The free end of a robot sweeper's roller turns on a sealed 6001 bearing (12 mm bore, 8 mm wide, inner ring 17 mm across) set flush in the roller's end, and this part joins that bearing to a hinged plate that staff swing open to draw the roller out by hand. From the roller's end face, the 4 mm plate's inner face is 11.5 mm out, and its hole is 38 mm across. Allow 100 N across the axis, with hair, string and grit about; 1,000 a year.

Everything here is round about one axis: a pin for the bearing, a guard against hair and a spigot for the plate. So the cap is turned from 6061 bar in one piece.

The pin is 12 mm across and 8 mm long, pressed into the inner ring. A 16 mm shoulder bears on that ring alone and leaves a 1.5 mm gap to the roller's end. Beyond it a 48 mm flange covers the bearing, so hair must find its way in through that narrow gap. The flange ends 0.2 mm short of the plate, which limits the roller's end float.

The outer spigot is 37.4 mm across, 0.3 mm clear all round in the hole, and its tapered end lets the plate swing over it without aiming. With 100 N at the spigot, about 17 mm from the bearing's middle, the pin sees 1.7 N m, or 10 MPa.

The model, in FreeCAD:

```python
"""Idler cap. z = 0 is the pin's inner end, 8 mm inside the roller's end face; z points out toward the plate."""

import FreeCAD as App
import Part
from FreeCAD import Vector


def spun(points):
    """Revolves corners (radius, z) about z."""
    corners = [Vector(r, 0, z) for r, z in points]
    face = Part.Face(Part.makePolygon(corners + corners[:1]))
    return face.revolve(Vector(0, 0, 0), Vector(0, 0, 1), 360)


IDLER_CAP = [(5.5, 0), (6, 0.5), (6, 8), (8, 8), (8, 9.5), (23.5, 9.5), (24, 10), (24, 18.8), (23.5, 19.3), (18.7, 19.3), (18.7, 22.5), (17.2, 24.5)]

result = spun([(0, 0), *IDLER_CAP, (0, IDLER_CAP[-1][1])])
Part.show(result)
```
